For transport, an aircraft's arm hangs down with its two propeller blades folded back along it. This part keeps the blades from swinging and the rotor from turning, and comes off before flight.
- The arm is a smooth carbon tube, 35 mm across.
- The blade tips lie on one side of it, between 53 and 59 mm from its axis. They can be brought to 22 mm either side of the arm's centre plane.
- Near its end each tip is up to 30 mm wide and about 2 mm thick, and must not be scratched.
- It goes on and off by hand, without tools, from the side of the tube.
- It gets wet and is dropped on the ground.
- 720 a year.

Soft contact and a grip without fasteners both point to foam. A flat plate of it, 120 × 100 × 10 mm, can be laser cut in one pass, with no die to buy.

The bore is 33 mm for a 35 mm tube, so it holds by squeeze. Its mouth is 26 mm wide and snaps over the tube from the side. Four wedge-shaped notches around the bore let the foam give as it goes on.

Each tip has its own slot, 32 mm long, centred 22 mm from the middle. Three teeth from the outer side narrow the slot to 7.5 mm, from 52 to 59.5 mm off the arm's axis, which just takes the twisted tip. With both tips caught on either side of the arm, the rotor can't turn. The plate's corners are rounded to 14 mm.

The part in OpenSCAD (millimetres):

```openscad
// Blade holder. Pushed on a folded arm, it grips both blade tips and keeps the rotor from turning; it is taken off for flight.

$fn = 96;

HOLDER = [120, 100, 10];
HOLDER_BACK = -38;
HOLDER_CORNER = 14;
HOLDER_BORE = 33;
HOLDER_MOUTH = 26;
HOLDER_NOTCH = [25, 11];
HOLDER_SLOT = [14, 32];
HOLDER_SLOT_AT = [59, 22];
HOLDER_TOOTH = [6.5, 6];
HOLDER_TOOTH_PITCH = 9;

eps = 0.01;

module rounded_rectangle(size, r) {
    offset(r = r)
        translate([r, r])
            square([size[0] - 2 * r, size[1] - 2 * r]);
}

module toothed_slot() {
    difference() {
        square(HOLDER_SLOT, center = true);
        for (i = [-1:1])
            translate([HOLDER_SLOT[0] / 2 - HOLDER_TOOTH[0], i * HOLDER_TOOTH_PITCH - HOLDER_TOOTH[1] / 2])
                square([HOLDER_TOOTH[0] + eps, HOLDER_TOOTH[1]]);
    }
}

module blade_holder_outline() {
    reach = HOLDER_NOTCH[0];
    notch = HOLDER_NOTCH[1];
    difference() {
        translate([HOLDER_BACK, -HOLDER[1] / 2])
            rounded_rectangle([HOLDER[0], HOLDER[1]], HOLDER_CORNER);
        circle(d = HOLDER_BORE);
        translate([-HOLDER[0], -HOLDER_MOUTH / 2])
            square([HOLDER[0], HOLDER_MOUTH]);
        for (a = [-90:60:90])  // notches, so that the bore gives
            rotate(a)
                polygon([[reach / 2, 0], [reach, -notch / 2], [reach, notch / 2]]);
        for (s = [1, -1])
            translate([HOLDER_SLOT_AT[0], s * HOLDER_SLOT_AT[1]])
                toothed_slot();
    }
}

thickness = HOLDER[2];

linear_extrude(height = thickness)
    blade_holder_outline();
```
